A delivery cart has a thin sheet aluminium cover at each end. This piece joins one side of a cover to the flat steel end plate behind it. Dimensions are (y, z): y from the cart's centreline, z from the ground.

- It is welded to the cover's back edge, which runs through (171, 150), (204, 268) and (166, 321).
- The end plate has 5.5 mm holes at (114, 304) and (140, 166). Only the rear of the end plate can be reached once the cover is on.
- The cover must come off and go back on repeatedly.
- A socket tray and push buttons fill the space inside y = 102.
- Hands pull on the cover with up to 200 N, half of it on this piece.
- Rain and spray; 600 a year, for left and right sides alike.

With the screws coming from behind, the thread has to be in this piece, and nobody can hold a loose nut. It therefore has two 6.4 mm holes for self-clinching M5 nuts.

Material is 5052-H32, the same family as the cover, so the two weld together. At 3.04 mm it gives the clinch nuts a firm seat. It is a flat laser-cut blank, and turning it over makes the other side's piece.

The outer edge repeats the cover's back outline, so the weld can run along the whole side. Inside it is cut away to a C whose band is 20 to 30 mm wide. The two ends of the C reach inward to the screws and leave at least 10 mm from each hole's centre to the nearest edge. The upper end stops at y = 104, 2 mm clear of the space for tray and buttons.

CAD program (build123d, mm):

```python
"""Cover ear."""

from build123d import *

PLATE_T = 3.04
CLINCH_HOLE = 6.4
END_X = 450
CREASE, COVER_TOP, COVER_FOOT = (482, 192, 268), (469, 160, 321), (467, 165, 150)
COVER_FLARE, COVER_BACK = 0.42, END_X + PLATE_T + 0.6
COVER_SCREWS = [(114, 304), (140, 166)]
POCKET_W = 200


def outline(points, plane=Plane.XY, r=0):
    with BuildSketch(plane) as shape:
        with BuildLine():
            Polyline(*points, close=True)
        make_face()
        if r:
            fillet(shape.vertices(), r)
    return shape.sketch


def cover_back(corner):
    """Where a corner of a cover's face comes to lie at its back: y, z."""
    return corner[1] + COVER_FLARE * (corner[0] - COVER_BACK), corner[2]


foot, crease, top = map(cover_back, (COVER_FOOT, CREASE, COVER_TOP))
inner = POCKET_W / 2 + 4
with BuildPart() as ear:
    with BuildSketch():
        add(outline([(128, foot[1]), foot, crease, top, (inner, top[1]), (inner, 292), (158, 292), (178, 264), (158, 180), (128, 180)], r=2))
        with Locations(*COVER_SCREWS):
            Circle(CLINCH_HOLE / 2, mode=Mode.SUBTRACT)
    extrude(amount=PLATE_T / 2, both=True)

result = ear.part
```
